- Four of these set the air gap of a small spring-applied brake and keep its armature from turning.
- Each is clamped between brake body and counterplate by an M2.5 screw through its middle, with about 1.3 kN.
- Between those two faces lie the armature, 2.8 thick, and a friction disc, 3.0 thick; 0.12 of free gap must remain, within 0.02 over the whole brake.
- The armature slides along the spacers in slots 4.5 wide, centred 20.2 mm from the axis. The disc's edge runs at 17.7.
- Armature torque 0.87 N m: 43 N if one spacer takes it all.
- Dry, above 100 °C. 48,000 a year.

The length does the work: 2.8 + 3.0 + 0.12 = 5.92 mm. Turning alone would not hold all four alike within the gap's 0.02, so the blanks are turned, drilled and parted from free-cutting bar, tumbled, and then ground on both ends.

The outside is 4.44 mm, 0.06 under the slot. That lets the armature slide freely and rock by only 0.06/20.2, about 0.2°. It also leaves 0.28 to the edge of the disc.

A 2.7 mm bore clears the screw by 0.1 all round. The ring that remains has 9.8 mm² of end face, so the screw presses it with about 130 MPa, which this steel bears without yielding. It shortens elastically by about 0.004 mm, which comes off the gap but stays well within its 0.02. The ends stay plain, without chamfers, to keep all of that face.

The model, in OpenSCAD:

```openscad
// Brake spacer.

$fn = 96;

AIR_GAP = 0.12;
PLATE_T = 2.8;
DISC_T = 3;
GUIDE_W = 4.5;
SPACER_BORE = 2.7;
SPACER_PLAY = 0.06;
SPACER_L = AIR_GAP + PLATE_T + DISC_T;

eps = 0.01;

module ring(inside, outside, length) {
    difference() {
        cylinder(d = outside, h = length);
        translate([0, 0, -eps])
            cylinder(d = inside, h = length + 2 * eps);
    }
}

ring(SPACER_BORE, GUIDE_W - SPACER_PLAY, SPACER_L);
```
